This cover closes the back of a robot's last joint against splashes, IP44. Heights count from the end face of the joint's barrel, which is 96 across. A spigot of 91 rises 12 mm from it, with an O-ring of 1.5 mm cord on a groove floor of 89, centred at 3 mm, and four M3 threads in its side at 8 mm, at 30°, 150°, 210° and 330° from the barrel's side port. Above it stands a drive board, 84 across with its top at 42 mm; cables pass its edge out to 94 across and loop up to 58 mm within 74 across. The wrist's own barrel, 104 thick, lies crosswise with its axis at 126 mm. The forearm, also 104 thick, grows from it and swings to within 75° of the cover's axis. The fork that joins the wrist to this joint has two plates, 124 mm apart, which pass the cover on either side. Forty a year.

The cables decide the shape. They need 94 mm beside the board, but the mouth is only 91.4 inside so that it squeezes the O-ring. So the cover starts at 96 like the barrel, widens from 14 mm up, and is 108 outside and 104 inside from 32 mm.

Its end has to dodge the wrist. From 56.5 mm it closes as a flat cone to 68.5 mm, which leaves 5.5 mm to the crosswise barrel. The cone and the rounded corner let the forearm swing past: at 75° the gap is 0.95 mm. A print can be 0.3 mm out and paint adds 0.1 mm, which leaves 0.55 mm. A cone 0.5 mm higher would have a gap of only 0.5 mm, and those two would nearly use it up. Under the cone's 2 mm wall the cables' loops have 1 mm to spare.

The mouth has a 20° lead-in, 2 mm long, so the O-ring isn't cut. Four countersunk M3 screws hold it from the side, flush in a 2.3 mm wall; elsewhere the wall is about 2 mm to save weight at the end of the arm. The screw holes lie inside the O-ring, and splashes could creep in under a dry head, so each head is bedded in sealant, afresh whenever the cover has been off.

A cover that is wider inside than at its mouth wouldn't leave a simple mould. It is printed in PA12 powder and painted.

CAD program (CadQuery, mm):

```python
"""End cover. Closes the last joint; its cone lets the fork swing past the forearm."""

import math
import cadquery as cq

COVER_WALL = 2
RING_LEAD = (2, 20)  # length and angle of the cone in a mouth that goes over an O-ring (ISO 3601-2)
CLEAR = {2.5: 2.9, 3: 3.4, 4: 4.5, 5: 5.5, 6: 6.6, 8: 9, 10: 11}

BARREL_D = 96
TAIL_D = 91  # spigot at the cap's end
END_COVER, END_SCREW_Z = [(96, 0), (96, 14), (108, 32), (108, 56.5), (20, 68.5)], 8  # the last joint's cover: diameter, height
CONE_ROOM = [(104, 55), (19.5, 66.5)]  # the inside of its end cone, over the cables' loops: it leaves a wall of 2
END_SCREWS = (30, 150, 210, 330)


def countersinks(places, m, depth):
    """A cutter for ISO 10642 heads, from the places where their faces lie."""
    head = 1.12 * m + 1
    screw = (
        cq.Workplane("XY", origin=(0, 0, 1))
        .circle(CLEAR[m] / 2)
        .extrude(-depth)
        .union(cq.Workplane(obj=cq.Solid.makeCone(0, head, head, pnt=cq.Vector(0, 0, 1 - head))))
        .val()
    )
    return cq.Workplane("XY").pushPoints(places).eachpoint(lambda place: screw.moved(place))


def ring_lead(bore):
    """A cutter for the lead-in of a mouth on z = 0."""
    length, angle = RING_LEAD
    return cq.Workplane(obj=cq.Solid.makeCone(bore / 2 + length * math.tan(math.radians(angle)), bore / 2, length))


def end_screws(z=0):
    return [
        cq.Location((0, 0, 0), (0, 0, 1), a) * cq.Location((BARREL_D / 2, 0, z + END_SCREW_Z), (0, 1, 0), 90)
        for a in END_SCREWS
    ]


room = [(TAIL_D + 0.4, 0), (TAIL_D + 0.4, END_COVER[1][1])] + [(END_COVER[2][0] - 2 * COVER_WALL, END_COVER[2][1])] + CONE_ROOM
outline = [(d / 2, z) for d, z in END_COVER + [(0, END_COVER[-1][1]), (0, room[-1][1])] + room[::-1]]
half = (
    cq.Sketch()
    .polygon(outline + outline[:1])
    .vertices(cq.selectors.BoxSelector((1, 1, -1), (100, 100, 1)))
    .fillet(4)
    .reset()
)
cover = (
    cq.Workplane("XZ")
    .placeSketch(half)
    .revolve(360, (0, 0, 0), (0, 1, 0))
    .cut(ring_lead(room[0][0]))
    .cut(countersinks(end_screws(), 3, 6))  # they lie inside the O-ring, so the heads are bedded in sealant
)

result = cover
```
